Two servo motors in each robot drive their reducers by a toothed belt, HTD 5M, 12 mm wide. This is the motor's pulley, with 28 teeth.

Datum: the motor's mounting face. The shaft is 19 mm across and ends 26 mm from it, with two flats 0.5 mm deep at 90° to each other. The motor's boss stands 2.5 mm proud. The belt's middle runs 18 mm from the datum, and the pulley should end flush with the shaft.

The belt must be held on both sides. The side away from the motor gets a separate ring, 49 mm across, 1 mm thick, with a 37 mm bore, which you have to fix for good.

Peak torque is 3.3 N m before the drive's losses, so take 4.5 N m. Top speed is 6,100 rpm, and the drive reverses constantly. 1,600 a year.

Low inertia matters in a drive that reverses all day, so the pulley is 6061-T6. It is turned, and its grooves are milled from the free end. That end must be open for the cutter, which is why the second flange comes afterwards.

The hub, 49 mm across and 8 mm thick, lies on the motor's side, 3.5 mm from its face. It acts as the first flange, with a flared edge, and holds two M5 set screws, one on each flat. Two flats at 90° take up play in both directions. At the shaft's surface the peak is 4.5 / 0.0095 = 470 N.

The toothed part is 13 mm wide, 1 mm more than the belt. The groove bottoms lie at 39.1 mm, so a 37 mm spigot leaves a shoulder for the ring. The spigot is 1.5 mm long, and a ring punch spreads its end over the 1 mm ring.

CAD program (CadQuery, mm):

```python
"""Pulley 5M 28 teeth bore 19. z = 0 is the hub's end, 3.5 mm from the motor's mounting face, and z runs away from the motor.
A ring punch sinks a vee into the spigot, which throws a bead over the flange."""

import math
import cadquery as cq

LEAD_IN = 0.5
FIT = 0.03
PITCH, TEETH, BORE, WIDTH, HUB_D, HUB_T, SCREW = 5, 28, 19, 13, 49, 8, 5
FLANGE_T = 1
FLANGE_FLARE = 2
SPIGOT_L = 1.5
STAKE_BEAD = 0.4
# pitch line above the tips; the groove's depth, two radii and flank angle (ISO 13050)
CORD, DEPTH, BOTTOM, TIP, FLANK = 0.57, 2.16, 1.56, 0.48, 6


def polar(radius, angle):
    return cq.Vector(radius * math.cos(math.radians(angle)), radius * math.sin(math.radians(angle)))


pitch_d = PITCH * TEETH / math.pi
tip_d = round(pitch_d - 2 * CORD, 2)
spigot_d = round(tip_d - 2 * DEPTH - 2)
top = HUB_T + WIDTH + SPIGOT_L
flange = top - SPIGOT_L


def groove():
    """One HTD groove: a round bottom, flared flanks and rounded tips, and its mouth in the air beyond them."""
    r = tip_d / 2
    bottom, reach = r - DEPTH + BOTTOM, r - TIP + FIT
    across = BOTTOM + TIP - bottom * math.sin(math.radians(FLANK))
    tip_angle = FLANK + math.degrees(math.asin(across / reach))
    tip = polar(reach, tip_angle)

    lip = polar(reach + TIP, tip_angle)
    rounding = tip + polar(TIP, -40)
    flank_end = tip + polar(TIP, FLANK - 90)
    flank_start = cq.Vector(bottom, 0) + polar(BOTTOM, FLANK + 90)
    return (
        cq.Workplane("XY", origin=(0, 0, HUB_T))
        .moveTo(r + 1, lip.y)
        .lineTo(lip.x, lip.y)
        .threePointArc((rounding.x, rounding.y), (flank_end.x, flank_end.y))
        .lineTo(flank_start.x, flank_start.y)
        .threePointArc((bottom - BOTTOM, 0), (flank_start.x, -flank_start.y))
        .lineTo(flank_end.x, -flank_end.y)
        .threePointArc((rounding.x, -rounding.y), (lip.x, -lip.y))
        .lineTo(r + 1, -lip.y)
        .close()
        .extrude(WIDTH)
    )


root = (spigot_d / 2 - LEAD_IN, flange + FLANGE_T)
contour = [
    (HUB_D / 2 - LEAD_IN, 0),
    (HUB_D / 2, LEAD_IN),
    (HUB_D / 2, HUB_T - LEAD_IN),
    (HUB_D / 2 - FLANGE_FLARE, HUB_T),
    (tip_d / 2, HUB_T),
    (tip_d / 2, flange - LEAD_IN),
    (tip_d / 2 - LEAD_IN, flange),
    (spigot_d / 2, flange),
    # the staked bead and the punch's vee
    (spigot_d / 2, root[1]),
    (spigot_d / 2 + STAKE_BEAD, root[1]),
    (spigot_d / 2 + STAKE_BEAD, top - 0.2),
    (root[0] + STAKE_BEAD, top),
    root,
    (root[0] - STAKE_BEAD, top),
    # the bore
    (BORE / 2 + LEAD_IN, top),
    (BORE / 2, top - LEAD_IN),
    (BORE / 2, LEAD_IN),
    (BORE / 2 + LEAD_IN, 0),
]
wheel = cq.Workplane("XZ").polyline(contour).close().revolve(360, (0, 0, 0), (0, 1, 0))

tooth_gap = groove().val()
grooves = cq.Workplane("XY").polarArray(0, 0, 360, TEETH).eachpoint(lambda loc: tooth_gap.moved(loc))
wheel = wheel.cut(grooves)

# set screws at 0 and 90 degrees
set_screw = cq.Workplane("YZ", origin=(0, 0, HUB_T / 2)).circle(SCREW / 2).extrude(HUB_D / 2 + 1)
for side in (0, 90):
    wheel = wheel.cut(set_screw.rotate((0, 0, 0), (0, 0, 1), side))

result = wheel
```
